A servo motor drives a parallel screw through a toothed belt. This part carries the motor and encloses the belt. Datum: the front face, with the screw axis at (0, 0) and the motor axis at (0, 70).

- Bearing block, in front: 46.96 mm pilot, 2.5 long; four M5 tie rods with 8 mm nuts on a 40 mm square; 2.5 mm dowel at (-21.8, -14.8). Its bearing retainer, 46 mm across, comes through to 7.5 mm behind the datum, and the retainer's screw heads to 11.5 mm.
- Motor, in front: 50 mm pilot, 3 long; four M5 x 18 screws on a 49.5 mm square, through 7 mm lugs, into a tapped plate 60 x 60 x 6 mm. It must shift 1.5 mm up and down.
- Belt and pulleys: up to 42 mm across, from 11.5 to 31.5 mm behind the datum; the motor pulley's 27 mm hub starts at 3.5 mm; a turning washer reaches 33 mm.
- Belt pull 120 N.
- Room: 100 mm wide, 45 below and 125 above the screw axis.
- Dusty workshop, belt reachable from behind; 400 a year.

Block and motor mount on the same front face, so I cut that face and its openings in one setting, then pocket the part from the back. It is milled from 6061-T6 plate; at 400 a year a casting tool would be spread over few pieces.

The front wall is 5 mm thick: 7 mm lug, wall and 6 mm plate add up to the 18 mm screw. A 47 mm bore centres the block. The motor's pilot gets a slot 50.2 mm wide, and its screws get 5.5 mm slots, all with 3 mm of travel for belt tension.

The pocket is 62 x 130 mm, which leaves the motor plate 1 mm at each side and keeps it from turning. Outside, the housing measures 78 x 150 x 37 mm, with 8 mm side walls. A 3 mm rebate and four M3 threads at the back take a flush cover.

The model, in CadQuery:

```python
"""Belt housing."""

import math
import cadquery as cq

AXIS_Z = 38  # screw axis above the housing's foot
CENTRES = 70  # screw axis to motor axis
LEAD_IN = 0.5  # chamfer on the mouths of the block's bore and the pilot's slot
EDGE_BREAK = 0.3
EDGE_R = 1  # rounded outside edges
DRILL_POINT = 140
PITCH = {3: 0.5, 4: 0.7, 5: 0.8}  # ISO coarse threads
CLEARANCE = {3: 3.4, 4: 4.5, 5: 5.5}
TIE_M = 5
TIE_SPAN = 40
DOWEL_SLIP_D = 2.6
HOUSING_DOWEL = (-21.8, -14.8)
PILOT_D = 47
HOUSING_W, HOUSING_H, HOUSING_D, HOUSING_R = 78, 150, 37, 8
HOUSING_MID = HOUSING_H / 2 - AXIS_Z  # its middle, above the screw axis
HOUSING_WALL = 5
POCKET_W, POCKET_H, POCKET_R = 62, 130, 6.5
COVER_T = 3
COVER_LIP = 2
COVER_M = 3
COVER_SPAN = (62, 134)
COVER_THREAD = 9
COVER_DRILL = 11
TENSION_TRAVEL, MOTOR_SLOT_PLAY = 3, 0.2  # the motor slides to tension the belt
MOTOR_PCD = 70
MOTOR_M = 5
MOTOR_PILOT_D = 50
COVER_X = HOUSING_D - COVER_T
MOTOR_SPAN = MOTOR_PCD / math.sqrt(2)


def corners(width, height):
    return [(sx * width / 2, sy * height / 2) for sx, sy in ((1, 1), (-1, 1), (-1, -1), (1, -1))]


TIE_HOLES = corners(TIE_SPAN, TIE_SPAN)
MOTOR_HOLES = corners(MOTOR_SPAN, MOTOR_SPAN)
COVER_HOLES = corners(*COVER_SPAN)


def rounded_block(width, height, radius, z, depth):
    """A block with rounded corners, on the housing's middle, from z upward."""
    return (
        cq.Workplane("XY", origin=(0, HOUSING_MID, z))
        .rect(width, height)
        .extrude(depth)
        .edges("|Z")
        .fillet(radius)
    )


def point_length(d):
    return d / 2 / math.tan(math.radians(DRILL_POINT / 2))


def tapped_hole(m, thread, depth):
    """A drilled and tapped hole from z = 0 downward, with a chamfered mouth."""
    d = m - PITCH[m]
    return (
        cq.Workplane("XZ")
        .polyline([
            (0, 0),
            (m / 2 + EDGE_BREAK, 0),
            (m / 2, -EDGE_BREAK),
            (m / 2, -thread),
            (d / 2, -thread),
            (d / 2, -depth),
            (0, -depth - point_length(d)),
        ])
        .close()
        .revolve(360, (0, 0), (0, 1))
    )


REBATE = (HOUSING_W - 2 * COVER_LIP, HOUSING_H - 2 * COVER_LIP, HOUSING_R - COVER_LIP + LEAD_IN)  # width, height, radius
MOTOR_SLOT_W = MOTOR_PILOT_D + MOTOR_SLOT_PLAY

housing = rounded_block(HOUSING_W, HOUSING_H, HOUSING_R, 0, HOUSING_D).faces("|Z").edges().fillet(EDGE_R)
housing = housing.cut(rounded_block(POCKET_W, POCKET_H, POCKET_R, HOUSING_WALL, HOUSING_D))  # room for belt and pulleys
housing = housing.cut(rounded_block(*REBATE, COVER_X, COVER_T))  # rebate for the cover

# bore and slot for the pilots, with chamfered mouths
motor_plane = cq.Workplane("XY", origin=(0, CENTRES, 0))
housing = (
    housing
    .cut(cq.Workplane("XY").circle(PILOT_D / 2).extrude(HOUSING_WALL))
    .cut(motor_plane.slot2D(TENSION_TRAVEL + MOTOR_SLOT_W, MOTOR_SLOT_W, 90).extrude(HOUSING_WALL))
    .faces("<Z")
    .edges(cq.selectors.BoxSelector((-30, -30, -1), (30, 100, 1)))
    .chamfer(LEAD_IN)
)

# slots for the motor's screws
housing = housing.cut(
    cq.Workplane("XY", origin=(0, CENTRES, 0))
    .pushPoints(MOTOR_HOLES)
    .slot2D(TENSION_TRAVEL + CLEARANCE[MOTOR_M], CLEARANCE[MOTOR_M], 90)
    .extrude(HOUSING_WALL)
)

housing = (
    housing
    .copyWorkplane(cq.Workplane("XY", origin=(0, 0, HOUSING_WALL)))
    .pushPoints(TIE_HOLES)
    .hole(CLEARANCE[TIE_M], HOUSING_WALL)
    .copyWorkplane(cq.Workplane(cq.Plane((*HOUSING_DOWEL, 0), (1, 0, 0), (0, 0, -1))))
    .pushPoints([(0, 0)])
    .cskHole(DOWEL_SLIP_D, DOWEL_SLIP_D + 2 * EDGE_BREAK, 90, HOUSING_WALL)
)

cover_hole = tapped_hole(COVER_M, COVER_THREAD, COVER_DRILL).val()
for x, y in COVER_HOLES:
    housing = housing.cut(cq.Workplane(obj=cover_hole.translate(cq.Vector(x, y + HOUSING_MID, COVER_X))))

result = housing
```
